One insulating part must carry all live contacts of a 600 V, 200 A meter socket; 20,000 a year. Datum: meter axis on the steel bridge's front face, heights forward.

- Bridge: M5 threads at 118 x 31 centres.
- Six phase jaws, 37 tall, on 4 thick, 19 wide copper links: columns 0 and ±36.5, rows ±36.5, tips at 84. M5 screws from behind.
- Links step down to cable lugs, 36 x 23, undersides at 10. Centres: (0, ±73), (50.5, ±73), (-71.5, ±56), the last pair turned 45°. M6 bolts from behind, heads with 14 washers. Each lug passes on 31 N m.
- Neutral jaws, 28 tall, 18.25 right, tips at 84; their tab lies 9 above their base, 31.5 right, with an M4 nut and, 11 up and down from it, two 3.5 x 9.5 tapping screws that hold the jaws to the block.
- Wire stops: feet 12.3 wide from 50.5 outward, both sides.
- Barriers 0.8 and 1.0 thick clip in 10.4 either side of the middle and 26 right.

The block must insulate, stay stiff when hot and resist tightening torque. Glass-filled polyester (BMC), compression moulded, does this. The shape has no undercuts, and 1 to 2 degrees of draft.

Jaw tips at 84, less 37 of jaw and 4 of link, put the deck at 43. It is the top of a hollow pedestal, 4 thick with 3.6 walls, on a 6 thick base plate. The neutral jaws are shorter, so 13 high ridges bring their tips level.

Each lug sits 8 deep in a pocket whose walls are over 8 thick. Ribs run from these beside the links into the pedestal, so that 31 N m doesn't act on a free-standing wall.

Plastic creeps under a clamped joint. The lug bolts therefore have 16 wells through the plate and clamp metal to metal, and the jaw holes are 8.3 wide for steel sleeves.

Notches in the plate locate the wire feet, a trap holds the M4 nut, and slots through the deck catch the barriers.

CAD program (FreeCAD, mm):

```python
"""Block."""

import math

import FreeCAD as App
import Part
from FreeCAD import Vector

M4_CLEAR = 4.5
M5_CLEAR = 5.5
M4_NUT = (7, 3.2)
JAW_PITCH, JAW_X = 73, 15
JAW_W = 19
JAW_H = 37
NEUTRAL_X = JAW_PITCH / 4
NEUTRAL_T = 1
NEUTRAL_H = 28
NEUTRAL_GAP = 0.8
NEUTRAL_ROLL = 6
SPINE_W, SPINE_WALL, SPINE_TAB, SPINE_X = 2 * NEUTRAL_ROLL + NEUTRAL_GAP, 4, (10, 30), 31.5
SPINE_SCREWS = (-11, 11)
SPINE_PILOT = 2.7
PILOT_L = 10
FILM_L = 110
FILM_T = 0.8
FILM_R = 10
FILM_RISE = 5
FIBRE_X = 26
PRONG_W = 3
BLOCK_X, PLATE, PLATE_T = 99, (136, 150), 6
LINK_W, LINK_T, LINK_FLAT, LINK_L, LINK_NEAR, LINK_FAR = 19, 4, 7, 47.5, 36.5, 40
LINK_SPLAY = {-1: 61, 0: 0, 1: -21}  # degrees, by column; the right lugs leave room for the neutral cables, which pass to the right of the block
LUG_TILT = {-1: -45, 0: 0, 1: 0}
LINK_REACH = {-1: LINK_FAR, 0: LINK_NEAR, 1: 39}
DECK = BLOCK_X - JAW_X - JAW_H - LINK_T
RIDGE_H = LINK_T + JAW_H - NEUTRAL_H
DECK_T, DECK_WALL, DECK_DRAFT, SLOT_W, GROOVE = 4, 3.6, 2, 1.2, 2
POCKET_H, POCKET_WALL, RIB_L, RIB_WALL, BOLT_WELL = 12, 9, 56, 8, 16
JAW_SLEEVE = 8
SLEEVE_PLAY = 0.3
BLOCK_SCREWS = (118, 31)
LUG_W = 36
LUG_L = 23
SEAT_WIRE = 3.5
SEAT_FORK = 4.4
SEAT_TOE = 50.5
SEAT_PLAY = 0.2
Z = Vector(0, 0, 1)
POST_H = RIDGE_H + NEUTRAL_ROLL - NEUTRAL_T + SPINE_WALL
POLES = [(column, row) for row in (1, -1) for column in (-1, 0, 1)]
JAWS = [App.Placement(Vector(c * JAW_PITCH / 2, r * JAW_PITCH / 2, 0), App.Rotation(Z, 90 * r - 90)) for c, r in POLES]
LINKS = [App.Placement(jaw.Base, App.Rotation(Z, r * (90 + LINK_SPLAY[c]))) for jaw, (c, r) in zip(JAWS, POLES)]
LUGS = [
    App.Placement(link.multVec(Vector(LINK_REACH[c], 0, 0)), App.Rotation(Z, r * (90 + LUG_TILT[c]) - 90))
    for link, (c, r) in zip(LINKS, POLES)
]


def pos(x, y, z=0):
    return App.Placement(Vector(x, y, z), App.Rotation())


def rectangle(at, x1, x2, width):
    """Corners of a rectangle that runs from x1 to x2 along the x axis of the placement."""
    y = width / 2
    return [at.multVec(Vector(*p, 0)) for p in ((x1, -y), (x2, -y), (x2, y), (x1, y))]


def tapered(corners, height, taper):
    """A prism on a convex, counterclockwise outline, whose sides lean inward by taper degrees."""
    inset = abs(height) * math.tan(math.radians(taper))
    far = []
    for i, corner in enumerate(corners):
        a = (corner - corners[i - 1]).normalize()
        b = (corners(i + 1) if callable(corners) else corners[(i + 1) % len(corners)]) - corner
        b.normalize()
        far.append(corner + (Z.cross(a) + Z.cross(b)) * (inset / (1 + a.dot(b))) + Z * height)
    outlines = [corners + corners[:1], far + far[:1]]
    for i in range(len(corners)):
        outlines.append([corners[i - 1], corners[i], far[i], far[i - 1], corners[i - 1]])
    return Part.Solid(Part.Shell([Part.Face(Part.makePolygon(points)) for points in outlines]))


def tapered_rounded(at, width, length, radius, height, taper):
    """A prism on a rectangle with round corners, whose sides lean inward by taper degrees."""
    x, y = width / 2 - radius, length / 2 - radius
    sections = []
    for z in (0, height):
        r = radius - z * math.tan(math.radians(taper))
        arcs = [
            Part.makeCircle(r, Vector(cx, cy, z), Z, start, start + 90)
            for cx, cy, start in ((x, y, 0), (-x, y, 90), (-x, -y, 180), (x, -y, 270))
        ]
        edges = []
        for i, arc in enumerate(arcs):
            edges += [arc, Part.makeLine(arc.Vertexes[1].Point, arcs[(i + 1) % 4].Vertexes[0].Point)]
        sections.append(Part.Wire(edges))
    return Part.makeLoft(sections, True, True).transformed(at.toMatrix())


def inner_corner(at, middle, spread, height, taper):
    """Fills a tapered inner corner, up to a cone that stands on its tip in the corner."""
    r = height * math.tan(math.radians(taper))
    profile = [at, at + Vector(2, 0, 0), at + Vector(2, 0, height), at + Vector(r, 0, height), at]
    sector = Part.Face(Part.makePolygon(profile)).revolve(at, Z, spread)
    return sector.rotated(at, Z, middle - spread / 2)


def pedestal(wall=0, top=0):
    """It carries the deck on which the jaws stand: a square whose corners are cut for the splayed links."""
    reach = LINK_FLAT + LINK_T - wall
    side = JAW_PITCH / 2 + reach
    height = DECK - top
    body = tapered(rectangle(pos(0, 0), -side, side, 2 * side), height, DECK_DRAFT)
    body = body.cut([
        tapered(rectangle(link, reach, reach + LINK_W, 2 * LINK_W), height, -DECK_DRAFT)
        for link, (c, r) in zip(LINKS, POLES) if c
    ])
    rim = [e for e in body.Edges if e.CenterOfMass.z > height - 0.01]
    return body.makeFillet(LINK_T - wall, rim)


def cored(places, d, top, depth):
    """Holes that widen by a degree toward their mouths, which lie at the height top."""
    wide = d / 2 + depth * math.tan(math.radians(1))
    return [Part.makeCone(d / 2, wide, depth, Vector(at.x, at.y, top - depth)) for at in places]


film_x = FILM_R + FILM_T / 2
pocket_top = PLATE_T + POCKET_H

# notches that locate the seats' feet
toe = SEAT_TOE - SEAT_PLAY
notch_w = 2 * (SEAT_FORK + SEAT_PLAY) + SEAT_WIRE
block = tapered_rounded(pos(0, 0), *PLATE, 6, PLATE_T, 2)
block = block.cut([
    tapered(rectangle(App.Placement(Vector(), App.Rotation(Z, turn)), toe, toe + PLATE[0], notch_w), PLATE_T, -2)
    for turn in (0, 180)
])
block = block.multiFuse([
    inner_corner(Vector(x * toe, y * notch_w / 2, 0), math.degrees(math.atan2(y, -x)), 90, PLATE_T, 2)
    for x in (1, -1) for y in (1, -1)
]).removeSplitter()

# pockets take the lugs' torque
pockets = [
    tapered_rounded(lug, LUG_W + 2 * POCKET_WALL, LUG_L + 2 * POCKET_WALL, POCKET_WALL, pocket_top, 1.5)
    for lug in LUGS
]
# the middle and right pockets run into each other, with an inner corner at either end of the seam
for middle, right in ((LUGS[1], LUGS[2]), (LUGS[4], LUGS[5])):
    for side in (1, -1):
        a = middle.Base + Vector(LUG_W / 2, side * LUG_L / 2, 0)
        b = right.Base + Vector(-LUG_W / 2, side * LUG_L / 2, 0)
        half = (b - a).Length / 2
        out = Z.cross(b - a).normalize() * side
        corner = (a + b) * 0.5 + out * math.sqrt(POCKET_WALL**2 - half**2)
        spread = 2 * math.degrees(math.asin(half / POCKET_WALL))
        pockets.append(inner_corner(corner, math.degrees(math.atan2(-out.y, -out.x)), spread, pocket_top, 1.5))

# their walls run on beside the links into the pedestal, as ribs
ribs = [tapered(rectangle(link, -RIB_L / 2, RIB_L / 2, LINK_W + 2 * RIB_WALL), pocket_top, 1.5) for link in LINKS]
block = block.multiFuse(pockets).removeSplitter()
block = block.multiFuse(ribs).removeSplitter()

raised = pos(0, 0, pocket_top)
lug_w = LUG_W + 0.7
hollows = [tapered(rectangle(raised * lug, -lug_w / 2, lug_w / 2, LUG_L + 0.7), -POCKET_H, 1) for lug in LUGS]
hollows += [tapered(rectangle(raised * link, 0, LINK_L, LINK_W + 1), -POCKET_H, 1) for link in LINKS]
block = block.cut(hollows)

block = block.fuse(pedestal()).removeSplitter()
block = block.cut(pedestal(DECK_WALL, DECK_T))

# ribs that keep the jaws upright
uprights = [tapered_rounded(jaw * pos(0, -JAW_W / 2 - 2.1, DECK), 11.5, 4, 1, LINK_T + 4, 1) for jaw in JAWS]
# ridges under the neutral jaws
uprights += [
    tapered_rounded(pos(NEUTRAL_X, y, DECK), SPINE_W - NEUTRAL_ROLL, JAW_W - 4, 1, RIDGE_H, 1)
    for y in (-(JAW_PITCH - 4) / 2, (JAW_PITCH - 4) / 2)
]
# post under their tab
uprights.append(tapered_rounded(pos(SPINE_X, 0, DECK), SPINE_TAB[0] + 1.5, SPINE_TAB[1] + 3, 2, POST_H, 1))
block = block.multiFuse(uprights).removeSplitter()

grooves = [
    tapered(rectangle(pos(x, 0, DECK), -SLOT_W / 2, SLOT_W / 2, FILM_L), -GROOVE, 1)
    for x in (-film_x, film_x)
]
block = block.cut(grooves)
slots = [
    tapered(rectangle(pos(x, y, DECK), -SLOT_W / 2, SLOT_W / 2, 3 * PRONG_W + 0.3), -DECK_T, 1)
    for x, y in ((-film_x, FILM_RISE), (film_x, FILM_RISE), (FIBRE_X, JAW_PITCH / 2), (FIBRE_X, -JAW_PITCH / 2))
]
block = block.cut(slots)

# trap for the terminal's nut
nut_r = (M4_NUT[0] / 2 + 0.2) / math.cos(math.radians(30))
hexagon = [
    Vector(SPINE_X + nut_r * math.cos(math.radians(a)), nut_r * math.sin(math.radians(a)), DECK + POST_H)
    for a in range(30, 390, 60)
]
block = block.cut(tapered(hexagon, -M4_NUT[1] - 0.3, 1))

screws = [Vector(x * BLOCK_SCREWS[0] / 2, y * BLOCK_SCREWS[1] / 2, 0) for x in (-1, 1) for y in (-1, 1)]
holes = cored([lug.Base for lug in LUGS], BOLT_WELL, PLATE_T, PLATE_T)
holes += cored(screws, M5_CLEAR, PLATE_T, PLATE_T)
holes += cored([jaw.Base for jaw in JAWS], JAW_SLEEVE + SLEEVE_PLAY, DECK, DECK_T)
holes += cored([Vector(SPINE_X, 0, 0)], M4_CLEAR, DECK + POST_H, PILOT_L)
holes += cored([Vector(SPINE_X, y, 0) for y in SPINE_SCREWS], SPINE_PILOT, DECK + POST_H, PILOT_L)

result = block.cut(holes).removeSplitter()
Part.show(result)
```
